We need the flexible gear of a strain wave reducer. It is bent oval by a turning cam and passes torque from a fixed ring to the output. z = 0 is its seat on the output ring.

1. Fixed ring: 202 internal arc teeth, module 0.175, 8° flanks, tips at 35.14 mm, from z = 16.7 to 23.7. Ratio 100, with no backlash.
2. Inside the mouth: a flexible ball bearing, 33.9 mm outside when round, from z = 17.4 to 23.5. It lifts the gear by a nominal 0.175 mm at two opposite places.
3. Output ring: 10.98 mm pilot, six M4 screws on a 17 mm circle, and three 2.5 mm dowels midway between them on a 16 mm circle, standing 3 mm proud. A 23 mm plate clamps from inside.
4. Surrounding bore: 38 mm.
5. Torque: 28 N m repeated, 54 N m momentary; screw friction may be counted for 30.
6. Cam speed up to 7,500 rpm, two bends a turn.
7. 4,000 a year.

Fifteen thousand bends a minute call for a thin, tough wall. I choose 42CrMo4 at 40 HRC, toothed while the wall is thick, then hardened and ground thin.

The wall is 0.2 mm. At 54 N m its shear is 54,000 / (2π × 17.06² × 0.2) = 148 MPa. The floor is 0.25 mm and flexes between the wall and a stiff 23 mm boss, with fillets at both ends.

A ratio of 100 against 202 teeth gives 200 here, each 0.001 mm thicker than the ring's gap to take out backlash. They are 6.5 mm wide and run out over a ramp. The wall's outside, 34.3 mm, lies inside the tooth roots at 34.7 mm, so a pot broach can pass right over.

The boss is 2.4 mm thick. Its dowel holes are 0.01 mm tight, since the pins carry 24 N m, or 1,000 N each. The mouth's 33.91 mm bore lets the bearing slip in.

The part in CadQuery (millimetres):

```python
"""Flexspline. In the unit the cup's teeth stand 0.2 deep in the ring's on the cam's long axis, and pass over them on the short one."""

import cadquery as cq
from math import cos, degrees, hypot, pi, radians, sin, tan

EDGE = 0.3  # usual edge break and lead-in
SMALL_EDGE, FINE_EDGE = 0.2, 0.1
CUP_TEETH = 200
MODULE = 0.175
PRESSURE_ANGLE, FLANK_H = 8, 0.2 * MODULE
ADDENDUM = 0.6 * MODULE  # stubs, whose tips pass each other between the two meshes
CUP_PRELOAD = 0.001  # the cup's teeth are so much thicker than the ring's gaps, and leave no backlash; cups, rings and cams are gauged and paired by size class
CUP_TIP_D = MODULE * CUP_TEETH + 2 * ADDENDUM
CUP_PILOT_D = 11
CUP_SCREWS = 6
CUP_PCD = 17
CUP_HOLE = 4.3
STAGGER = 180 / CUP_SCREWS  # the dowels lie between the cup screws
DOWEL_D = 2.5
CUP_DOWELS = 3
CUP_DOWEL_PCD = 16
DOWEL_SEAT_D = DOWEL_D - 0.01  # driven in; the piece over each dowel keeps it captive
CUP_ROOM_D = 38
CUP_L, CUP_WALL, DIAPHRAGM, CUP_CORNER = 23.5, 0.2, 0.25, 0.6
CUP_BOSS_D, CUP_BOSS_T, CUP_BOSS_FILLET = 23, 2.4, 0.6
CUP_TEETH_W, CUP_RUNOUT = 6.5, 1.5
WAVE_OD = 33.9
CUP_BORE = WAVE_OD + 0.01


def polar(r, angle):
    return r * cos(radians(angle)), r * sin(radians(angle))


def circle_of(pcd, count, start=0):
    return [polar(pcd / 2, start + 360 * k / count) for k in range(count)]


def chamfered(corners):
    """(diameter, z) points of a turned outline; a third number chamfers that corner."""
    points = []
    for k, (d, z, *size) in enumerate(corners):
        if not size:
            points.append((d, z))
            continue
        for d2, z2, *_ in (corners[k - 1], corners[(k + 1) % len(corners)]):
            share = size[0] / hypot((d2 - d) / 2, z2 - z)
            points.append((d + (d2 - d) * share, z + (z2 - z) * share))
    return points


def half_section(*corners, rounds=()):
    """Half the section of a turned piece, for XZ; rounds are (diameter, z, radius) of filleted corners."""
    points = [(d / 2, z) for d, z in chamfered(corners)]
    section = cq.Sketch().polygon(points + points[:1])
    for d, z, radius in rounds:
        section = section.vertices(cq.selectors.NearestToPointSelector((d / 2, z, 0))).fillet(radius).reset()
    return section


def tooth_outline(teeth, thicker=0):
    """Wire around a gear's arc teeth, before their tips are turned flat, with a tooth on +X."""
    pitch_r, pitch = MODULE * teeth / 2, pi * MODULE
    half = pitch / 4 + thicker / 2
    foot = half + FLANK_H * tan(radians(PRESSURE_ANGLE))
    bulge = tan(radians(45 - PRESSURE_ANGLE / 2))  # height over half width, of an arc that is tangent to both flanks

    def point(across, rise):
        return cq.Vector(*polar(pitch_r + rise, degrees(across / pitch_r)))

    tooth = [
        cq.Edge.makeThreePointArc(point(-half, 0), point(0, half * bulge), point(half, 0)),
        cq.Edge.makeLine(point(half, 0), point(foot, -FLANK_H)),
        cq.Edge.makeThreePointArc(
            point(foot, -FLANK_H),
            point(pitch / 2, -FLANK_H - (pitch / 2 - foot) * bulge),
            point(pitch - foot, -FLANK_H),
        ),
        cq.Edge.makeLine(point(pitch - foot, -FLANK_H), point(pitch - half, 0)),
    ]
    return cq.Wire.assembleEdges([
        edge.rotate(cq.Vector(0, 0, 0), cq.Vector(0, 0, 1), 360 * k / teeth)
        for k in range(teeth) for edge in tooth
    ])


CUP_SCREWS_AT = circle_of(CUP_PCD, CUP_SCREWS)
CUP_DOWELS_AT = circle_of(CUP_DOWEL_PCD, CUP_DOWELS, STAGGER)

# Drawn round, as it is made: the oval that the wave bearing bends it to travels with the cam
wall_d, floor = CUP_BORE + 2 * CUP_WALL, CUP_BOSS_T - DIAPHRAGM
teeth_z = CUP_L - CUP_TEETH_W
section = half_section(
    (CUP_PILOT_D, 0, EDGE), (CUP_BOSS_D, 0, SMALL_EDGE), (CUP_BOSS_D, floor), (wall_d, floor),
    (wall_d, teeth_z - CUP_RUNOUT), (CUP_TIP_D, teeth_z), (CUP_TIP_D, CUP_L, SMALL_EDGE),
    (CUP_BORE, CUP_L, FINE_EDGE), (CUP_BORE, CUP_BOSS_T), (CUP_PILOT_D, CUP_BOSS_T),
    rounds=[(CUP_BOSS_D, floor, CUP_BOSS_FILLET), (wall_d, floor, CUP_CORNER + CUP_WALL), (CUP_BORE, CUP_BOSS_T, CUP_CORNER)],
)
boss_top = cq.Workplane("XY", origin=(0, 0, CUP_BOSS_T))
cup = (
    cq.Workplane("XZ")
    .placeSketch(section)
    .revolve(360, (0, 0, 0), (0, 1, 0))
    .copyWorkplane(boss_top)
    .pushPoints(CUP_SCREWS_AT)
    .hole(CUP_HOLE)
    .copyWorkplane(boss_top)
    .pushPoints(CUP_DOWELS_AT)
    .cskHole(DOWEL_SEAT_D, DOWEL_SEAT_D + 2 * SMALL_EDGE, 90)
)

# External teeth, which run out over the ramp; pot broached
broach = cq.Solid.extrudeLinear(
    cq.Wire.makeCircle(CUP_ROOM_D / 2, cq.Vector(0, 0, 0), cq.Vector(0, 0, 1)),
    [tooth_outline(CUP_TEETH, CUP_PRELOAD)],
    cq.Vector(0, 0, CUP_RUNOUT + CUP_TEETH_W),
)
cup = cup.cut(cq.Workplane(obj=broach).translate((0, 0, teeth_z - CUP_RUNOUT)))

result = cup
```
